Between a transformer tank's thin wall and each of its two lifting lugs goes a part that spreads the crane's pull. The wall is 3.42 mm steel, 660 mm across outside; the lug is a 9.53 mm plate standing radially, with a vertical rear edge from 966 to 1,163 mm above the ground and its eye 48 mm out from the wall. Each lug lifts 6.2 kN straight up, with a factor of five on breaking; the cover's band begins at 1,188 mm, the nearest other fitting is 23° round from the lug, the unit lives outdoors, and 800 pieces are needed a year.

The pull acts outside the wall, so it tries to tear the foot of the lug outward. On a 9.53 mm pad the lever is 38.5 mm, and the lug's edge pulls at its lower end with 6 x 6,200 x 38.5 / 197² = 37 N/mm. On the bare wall that would fall on a line no wider than the lug.

The pad is S355, laser-cut and rolled to the tank's 330 mm radius, so that it lies close before it is welded. It spans 24°, or 138 mm along the wall, which is over fourteen times the lug's thickness and well clear of the next fitting. At 9.53 mm it is as thick as the lug, and (9.53 / 3.42)³ = 22 times as stiff in bending as the wall.

It runs from 946 to 1,166 mm, past both ends of the lug's edge. The wall behind it still needs a proof lift.

The part in build123d (millimetres):

```python
"""Lug pad. The y axis is the tank's and points up; y = 0 lies 1,056 mm above the ground."""

from build123d import *

TANK_R = 330
LUG_T = 9.53
LUG_H = 200
LUG_PAD = (24, LUG_H + 20, LUG_T)  # degrees, height, thickness; the bare wall would yield under the lift


def wall_sector(arc, height, inside, outside):
    """Part of a ring about the y axis, astride +z."""
    with BuildPart() as sector:
        with BuildSketch(Plane.ZY.rotated((0, -arc / 2, 0))):
            with Locations(((inside + outside) / 2, 0)):
                Rectangle(outside - inside, height)
        revolve(axis=Axis.Y, revolution_arc=arc)
    return sector.part


def wall_pad(arc, height, thickness):
    return wall_sector(arc, height, TANK_R, TANK_R + thickness)


result = wall_pad(*LUG_PAD)
```
